- Breastplate and jaw of a toy boxing robot. It swings back when struck, and a switch counts the blow.
- Datum: hinge axis in the centre plane; y forward, z up.
- It is carried by a mask whose front face is at y = 9, up to 43 mm wide. Bosses for 2.2 mm screws stand there at x = ±14, z = −19.2.
- The chest lies at y = −3.5; below z = −86 it slopes back by 5 mm in 18, to its foot at z = −96. From it a 5.4 mm post stands out at z = −78, with a 9 mm washer whose rear face is at y = 7.5. Washer and chest are to stop the swing, at 0 and 6°.
- A spring and the switch resist with up to 70 N mm. A blow of 1 N at z = −101 must count.
- The opponent's fists swing in from either side toward the middle.
- Room: x ±60, down to z = −130, forward to y = 60.
- Drops from 0.9 m; 100,000 a year.

A blow of 1 N at 101 mm gives 101 N mm against 70, so a plate that reaches down to the fists works with margin. I carry it to z = −114 and make it 92 mm wide.

It is a shell of 1.6 mm ABS, light enough to swing quickly and tough enough for drops. Moulding gives shell, well and surface grooves in one pull.

The front is flat only near the middle. From there the flanks sweep back by about 34°, so a fist coming in from the side pushes the plate back instead of catching its edge.

Both stops act on one round well at the post. Its 2 mm floor has a 7 mm hole for the post. The floor's front rests on the washer; at 6° its lower edge meets the chest. The rest of the rim stays clear.

The tilt sets the sizes round the post. At 6° the upper edge of a 6.6 mm hole would clear the post by only 0.14 mm, and the wall of a well 11.2 mm wide inside would clear the washer by 0.05 mm, while the washer can sit 0.3 mm off centre on its screw. So the hole is 7 mm, and the well is 15 mm outside and 12.2 mm inside at its floor. That leaves 0.33 mm at the post and 0.55 mm at the washer, or 0.25 mm when the washer sits off centre.

At the top the plate lies against the mask's face and is screwed there through two 2.4 mm holes. Teeth and ribs are grooves only 0.5 mm deep, which leaves 1.1 mm of wall.

CAD program (build123d, mm):

```python
"""Hit plate. The origin is the whole robot's: the hinge axis, the brief's datum, lies at y = 33.5, z = 174."""

import math
from build123d import *

WALL = 2
THIN = 1.6  # the shell
DRAFT = 0.7  # grooves, and the pocket for the mask
SKIN_DRAFT = 1.5
SCREWS = {2.6: (2.0, 2.9, 5.4, 5.6), 2.2: (1.7, 2.4, 4.6, 4.7)}
CHEST = 30
FACE_PIVOT_Z = 174
FACE_TILT = 6
FACE_FOOT, FACE_FRONT = 149, 42.5
PLATE_RIM, PLATE_FRONT = 39.5, 70
PLATE_OUTLINE = [(32, 60, 6), (46, 68, 7), (46, 100, 7), (23.8, 134, 6), (23.8, 158, 2)]
PLATE_PLAN = [(52, 30), (52, 44), (14, PLATE_FRONT, 12)]  # its flanks are swept back, because the fists come in from the side
PLATE_SCREWS = [(-14, 154.8), (14, 154.8)]
KEEPER_Z = 96
KEEPER_WELL = 15
WASHER_D = 9


def tan(degrees):
    return math.tan(math.radians(degrees))


UP, DOWN, AHEAD, BEHIND, RIGHT, LEFT = map(Vector, [(0, 0, 1), (0, 0, -1), (0, 1, 0), (0, -1, 0), (1, 0, 0), (-1, 0, 0)])
KEEPER_Y = CHEST + (FACE_PIVOT_Z - KEEPER_Z + KEEPER_WELL / 2) * tan(FACE_TILT) + WALL  # where the washer bears


def peg(tip, way, d, length, draft=DRAFT):
    """A round boss or core, d across at its tip, that points along way and widens toward its root."""
    return Solid.make_cone(d / 2 + length * tan(draft), d / 2, length, Plane(Vector(tip) - way * length, z_dir=way))


def rod(start, way, d, length):
    return Solid.make_cylinder(d / 2, length, Plane(Vector(start), z_dir=way))


def block(xs, ys, zs):
    return Solid.make_box(xs[1] - xs[0], ys[1] - ys[0], zs[1] - zs[0], Plane((xs[0], ys[0], zs[0])))


def rib(xs, ys, zs, way, draft=DRAFT):
    """A rib or pocket that points along way: its sizes hold at that end, and it widens toward its root."""
    spans = [sorted(span) for span in (xs, ys, zs)]
    axis = [abs(v) for v in way].index(1)
    root, tip = spans.pop(axis)[:: round(sum(way))]
    (a0, a1), (b0, b1) = spans

    def ring(level, grow):
        corners = [(a0 - grow, b0 - grow), (a1 + grow, b0 - grow), (a1 + grow, b1 + grow), (a0 - grow, b1 + grow)]
        return Wire.make_polygon([(*corner[:axis], level, *corner[axis:]) for corner in corners])

    return Solid.make_loft([ring(root, abs(tip - root) * tan(draft)), ring(tip, 0)], ruled=True)


def about(middle, size):
    return middle - size / 2, middle + size / 2


def both(half):
    """A whole outline from its right half."""
    return [*half, *[(-x, *rest) for x, *rest in reversed(half)]]


def outline(corners, inset=0):
    """A closed line through corners (x, y, radius), moved inward by inset."""
    points = [Vector(corner[0], corner[1]) for corner in corners]
    sense = math.copysign(1, sum(a.cross(b).Z for a, b in zip(points, points[1:] + points[:1])))
    ends, arcs = [], []
    for k, corner in enumerate(corners):
        a, b = (points[k] - points[k - 1]).normalized(), (points[(k + 1) % len(points)] - points[k]).normalized()
        turn = math.atan2(a.cross(b).Z, a.dot(b))
        point = points[k] + UP.cross(a + b) * (sense * inset / (1 + a.dot(b)))
        radius = max(corner[2] - inset * sense * math.copysign(1, turn), 0.3) if any(corner[2:]) else 0
        reach = radius * math.tan(abs(turn) / 2)
        ends.append((point - a * reach, point + b * reach))
        arcs.append([Edge.make_three_point_arc(ends[-1][0], point + (b - a).normalized() * radius * (1 / math.cos(turn / 2) - 1), ends[-1][1])] if radius else [])
    return Wire([edge for k, arc in enumerate(arcs) for edge in (Edge.make_line(ends[k - 1][1], ends[k][0]), *arc)])


def drawn(corners, plane, start, end, inset=0, draft=DRAFT):
    """An outline extruded from one level over a plane to another, narrowing by its draft."""
    if not draft:
        return Solid.extrude(plane.offset(start) * Face(outline(corners, inset)), plane.z_dir * (end - start))
    return Solid.make_loft([plane.offset(start) * outline(corners, inset), plane.offset(end) * outline(corners, inset + abs(end - start) * tan(draft))], ruled=True)


def clipped(features, limit):
    return [solid for feature in features for solid in (feature & limit).solids()]


# Jaw and breastplate in one: it hangs from the visor, down to where the opponent's fists land. The floor of its well moves between chest and washer
rim, front = PLATE_RIM, FACE_FRONT + THIN
side = [(rim - 5, 50), (PLATE_FRONT + 4, 50), (PLATE_FRONT + 4, 101), (front, 136, 12), (front, 165), (rim - 5, 165)]

def shield(inset):
    return drawn(both(PLATE_OUTLINE), Plane.XZ, -rim + inset / 2, -PLATE_FRONT - 3, inset, SKIN_DRAFT) & drawn(side, Plane.YZ, -60, 60, inset, 0) & drawn(both(PLATE_PLAN), Plane.XY, 50, 165, inset, 0)

with BuildPart() as plate:
    add(shield(0))
    add([shield(THIN), rib((-22, 22), (rim - 1, FACE_FRONT), (FACE_FOOT - 0.3, 170), AHEAD)], mode=Mode.SUBTRACT)
    with BuildPart(mode=Mode.SUBTRACT):  # teeth and ribs
        add([rib(about(k * 4.5, 2), (front - 2, front + 4), (141 + abs(k), 148), BEHIND) for k in range(-2, 3)])
        add([rib(about(0, width), (PLATE_FRONT - 9, PLATE_FRONT + 3), about(z, 2), BEHIND) for z, width in ((73, 26), (79, 38), (85, 44))])
        add(shield(0.5), mode=Mode.SUBTRACT)
    add(clipped([peg((0, KEEPER_Y - WALL, KEEPER_Z), BEHIND, KEEPER_WELL, 36, SKIN_DRAFT)], shield(THIN / 2) + block((-10, 10), (CHEST, rim + 2), about(KEEPER_Z, 20))))
    add([peg((0, KEEPER_Y, KEEPER_Z), BEHIND, WASHER_D + 3.2, 36, SKIN_DRAFT), rod((0, CHEST, KEEPER_Z), AHEAD, SCREWS[2.6][2] + 1.6, 12)], mode=Mode.SUBTRACT)  # both clear post and washer at full tilt
    add([rod((x, FACE_FRONT - 1, z), AHEAD, SCREWS[2.2][1], 4) for x, z in PLATE_SCREWS], mode=Mode.SUBTRACT)

result = plate.part
```
